The quadcopter's battery is strapped against the underside of this part, which rides on two rails above it.

From the part's middle, with y along the rails: four clips stand on top at (±30, ±26), each with a foot 15 mm in x by 8 mm in y, held by a 2.5 mm countersunk screw from below. Packs run from 101 x 35 x 28 to 150 x 50 x 45 mm, long side along y, up to 0.7 kg. They are soft-skinned, so nothing may stick out toward them. Two straps, 20 mm wide and 1 mm thick, go round pack and part at y = ±19.

A 3 g landing makes 21 N of the largest pack. Keep it light and cheap; we need 3,000 a year, for outdoor use.

With 21 N shared by four clips, strength isn't the problem, so I take 2 mm phenolic laminate, the cheap way to a light flat plate at 3,000 a year. It measures 76 by 68 mm: just wide enough to back the clip feet, and long enough for the strap slots.

The straps pass through four slots, 24 by 3 mm, at x = ±20 and y = ±19. They are 4 mm longer than the strap is wide, so it threads easily, and stay 1 mm clear of the clip feet. Two straps, one at each side of the middle, keep a long pack from swinging.

The clip holes are 2.9 mm and countersunk to 5.5 mm in the lower face, so the heads lie below the surface that the pack touches. Four windows, 11 by 24 mm, take out sheet between the straps' slots. Everything is routed with the pack's face up.

CAD program (CadQuery, mm):

```python
"""Battery plate."""

import cadquery as cq

SHEET = 2
ROUTED_R = 2  # corners of the plate
SLOT_W = 3  # strap slots; also the corner radius of the windows
M25_HOLE = 2.9
COUNTERSINK_D = 5.5  # ISO 15065
RAIL_X = 30
TRAY_W = 76
TRAY_L = 68
TRAY_WINDOW = (9, 11, 24)  # x of its middle, width, length
CLIP_Y = 26
STRAP_X = 20
STRAP_Y = 19
STRAP_W = 20
CLIPS = [(sx * RAIL_X, sy * CLIP_Y) for sy in (-1, 1) for sx in (-1, 1)]

x, width, length = TRAY_WINDOW
windows = (
    cq.Workplane("XY")
    .rarray(2 * x, 2 * STRAP_Y - SLOT_W, 2, 2)
    .rect(width, length)
    .extrude(SHEET)
    .edges("|Z")
    .fillet(SLOT_W)
)
plate = (
    cq.Workplane("XY")
    .box(TRAY_W, TRAY_L, SHEET, centered=(True, True, False))
    .edges("|Z")
    .fillet(ROUTED_R)
    .faces(">Z")
    .workplane(origin=(0, 0, SHEET))
    .rarray(2 * STRAP_X, 2 * STRAP_Y, 2, 2)  # for 20 mm hook-and-loop straps
    .slot2D(STRAP_W + SLOT_W + 1, SLOT_W, 90)
    .cutThruAll()
    .cut(windows)
    .faces(">Z")
    .workplane(origin=(0, 0, SHEET))
    .pushPoints(CLIPS)  # sunk in the face that the pack lies against
    .cskHole(M25_HOLE, COUNTERSINK_D, 90)
)

result = plate
```
